This cover closes the gear case of a robot's wheel drive, carries the output shaft and bolts the drive to the frame.

Datum: the inner face, on the output axis.
- Gear case: 100 mm across, M5 threads on a 42 mm radius at 90, 180 and 270°, places for 5 mm dowels there at 70 and 250°.
- Output shaft: two bearings 12 x 28 x 8 mm, 10 mm apart on a collar. They must hold it endwise.
- Chain: pulls 305 N at 55 mm.
- Layshaft: 27 mm off the axis at 0°, bearing 19 x 6 mm, with 0.2 mm of float. The bearing must be backed from outside while the shaft is pressed in.
- Frame plate: at 14 mm, 5 mm thick, with a 40.4 mm hole and M6 clearance holes on a 39 mm radius at 45, 135, 225 and 315°.

Two are built a year.

The chain pulls well outside the cover, so the bearings should sit as far out as they can. A 40 mm nose passes through the frame plate to 31 mm and puts the outer bearing's middle at 25 mm. With 30 mm of overhang and 18 mm between bearings, the chain loads that bearing with 305 x 48 / 18 = 813 N.

Both bearings share one 28 mm bore, turned in one setting so that they line up. A 2 mm lip stops the outer one and a circlip holds the inner one.

The layshaft's pocket is 6.2 mm deep. An 11 mm hole behind it takes a drift during pressing, and the frame plate covers it afterwards.

The case screws' heads are sunk 5.5 mm, so the plate lies flat. The plate's M6 screws have threads in the cover. Two dowels are pressed in. It is 6061-T6, turned, then milled and drilled.

CAD program (CadQuery, mm):

```python
"""End bell."""

import math
import cadquery as cq

CLEAR = {3: 3.4, 4: 4.5, 5: 5.5, 6: 6.6, 8: 9}  # ISO 273 medium
LEAD_IN = 0.5
DRIVE_D = 100
HOUSING_L = 109
DRIVE_X, MOUNT_X = 47, 170  # from the robot's middle: the gear case's inner end, and the frame plate's inner face
BELL_T = MOUNT_X - DRIVE_X - HOUSING_L
MODULE = 1
PINION_TEETH = 16
WHEEL_TEETH = 38
LAY_X = MODULE * (PINION_TEETH + WHEEL_TEETH) / 2
PRESS = 0.02
LAY_BEARING, OUT_BEARING = (8, 19, 6, 11.5), (12, 28, 8, 17.1)  # 698 and 6001: bore, outside, width, inner ring
RELIEF = (14, 1)
LAY_POCKET = LAY_BEARING[2] + 0.2  # in the end bell; gives the layshaft its end float
DRIFT_D = 11  # a drift backs the bearing's inner ring through it while the layshaft is pressed in; the frame plate covers it
NOSE_D, NOSE_L, LIP = 40, 17, (22, 2)
BELL_L = BELL_T + NOSE_L
CLIP_GROOVE, INNER_BEARING = (29.4, 1.3), 3  # DIN 472
CASE_SCREW_R, CASE_SCREW_ANGLES, DOWEL_ANGLES, DOWEL = 42, (90, 180, 270), (70, 250), (5, 12)
COUNTERBORE = (10, 5.5)
MOUNT_R, MOUNT_ANGLES = 39, (45, 135, 225, 315)


def around(radius, angles):
    return [(radius * math.cos(math.radians(a)), radius * math.sin(math.radians(a))) for a in angles]


def half_section(points):
    """Half the section of a round piece, from (diameter, z) corners."""
    return cq.Workplane("XZ").polyline([(d / 2, z) for d, z in points]).close()


def lead_in(body):
    """The chamfer at the mouth of the smallest bores in the bottom face."""
    return body.faces("<Z").edges(cq.selectors.RadiusNthSelector(0)).chamfer(LEAD_IN)


def groove(d, bottom, z, width):
    return [(d, z), (bottom, z), (bottom, z + width), (d, z + width)]


bore = OUT_BEARING[1]
inside = [(bore + 2 * LEAD_IN, 0), (bore, LEAD_IN), *groove(bore, CLIP_GROOVE[0], INNER_BEARING - CLIP_GROOVE[1], CLIP_GROOVE[1]), (bore, BELL_L - LIP[1]), (LIP[0], BELL_L - LIP[1]), (LIP[0], BELL_L)]
outside = [(NOSE_D - 2 * LEAD_IN, BELL_L), (NOSE_D, BELL_L - LEAD_IN), (NOSE_D, BELL_T), (DRIVE_D - 2 * LEAD_IN, BELL_T), (DRIVE_D, BELL_T - LEAD_IN), (DRIVE_D, LEAD_IN), (DRIVE_D - 2 * LEAD_IN, 0)]

bell = half_section(inside + outside).revolve(360, (0, 0), (0, 1))

# layshaft bearing pocket
bell = bell.copyWorkplane(cq.Workplane("XY", origin=(LAY_X, 0, 0))).circle(LAY_BEARING[1] / 2).cutBlind(LAY_POCKET)
bell = lead_in(bell)
bell = (
    bell.copyWorkplane(cq.Workplane("XY", origin=(LAY_X, 0, LAY_POCKET)))
    .circle(RELIEF[0] / 2)
    .cutBlind(RELIEF[1])
    .copyWorkplane(cq.Workplane("XY", origin=(LAY_X, 0, 0)))
    .circle(DRIFT_D / 2)
    .cutBlind(BELL_T)
)

# mounting holes and dowels
flange = cq.Workplane("XY", origin=(0, 0, BELL_T))
bell = bell.copyWorkplane(flange).pushPoints(around(MOUNT_R, MOUNT_ANGLES)).hole(6)
bell = bell.copyWorkplane(flange).pushPoints(around(CASE_SCREW_R, DOWEL_ANGLES)).hole(DOWEL[0] - PRESS)
bell = lead_in(bell)

# case screws
bell = (
    bell.copyWorkplane(flange)
    .pushPoints(around(CASE_SCREW_R, CASE_SCREW_ANGLES))
    .cboreHole(CLEAR[5], COUNTERBORE[0], COUNTERBORE[1])
)

result = bell
```
